The main power switch of our combat robot needs a mount that holds it out from a ledge inside the body that already has the switch's slope. Ten a year; indoors, with hard shocks.

Zero is the switch's axis, with x along the ledge.

- Toggle switch: an M12 bushing from below, 8 mm long, with a nut 2.5 high on top. A 3 mm locating lug stands at x 10. The body below is 28 × 15 mm, long side along x.
- Ledge: from x −30.5 to −15, reaching 16 mm to one side of the x line and 8 mm to the other, with M3 threads on that line at x −19 and −26.5.
- Room: from x −33 to 18, and 11 mm to either side.

A finger pushes the lever along x with up to 30 N, 19 mm above the plate. The switch must not turn or sag.

A flat plate is enough, because the ledge already has the right slope. I cut it by laser from 2 mm aluminium, 5052-H32, and tumble it to take off the burrs.

The plate reaches out from the ledge, so bending decides the thickness. The finger's moment is 30 × 19 = 570 N mm. Across the screw hole at x −19, 14.6 mm of width is left, and 570/9.7 gives 59 MPa, against a yield near 190. At 2 mm there is still plenty of bushing for the nut.

It is 45 mm long and 18 wide, a little wider than the switch, with 2 mm corners. The bushing's hole is 12.3 mm. A 3.4 mm hole takes the lug, so the switch cannot turn when its nut is tightened. Two more of 3.4 mm take the M3 screws, 7.5 mm apart; together they stop the plate itself from turning.

The part in FreeCAD (millimetres):

```python
"""Switch plate."""

import FreeCAD as App
import Part
from FreeCAD import Vector

M3_CLEAR = 3.4
BUSH_D = 12
LUG_AT = 10
LUG_D = 3
PLATE_T, PLATE_W, PLATE_FROM, PLATE_TO, PLATE_CORNER = 2, 18, -30.5, 14.5, 2
PLATE_SCREWS = [(-19, 0), (-26.5, 0)]
PLATE_HOLES = [(0, 0, BUSH_D + 0.3), (LUG_AT, 0, LUG_D + 0.4), *[(x, y, M3_CLEAR) for x, y in PLATE_SCREWS]]

plate = Part.makeBox(PLATE_TO - PLATE_FROM, PLATE_W, PLATE_T, Vector(PLATE_FROM, -PLATE_W / 2, -PLATE_T))
corners = [e for e in plate.Edges if e.BoundBox.ZLength > PLATE_T / 2]
plate = plate.makeFillet(PLATE_CORNER, corners)
for x, y, d in PLATE_HOLES:  # the toggle switch's 12 mm bushing and locating lug, and two screws
    plate = plate.cut(Part.makeCylinder(d / 2, PLATE_T + 2, Vector(x, y, -PLATE_T - 1)))

result = plate
Part.show(result)
```
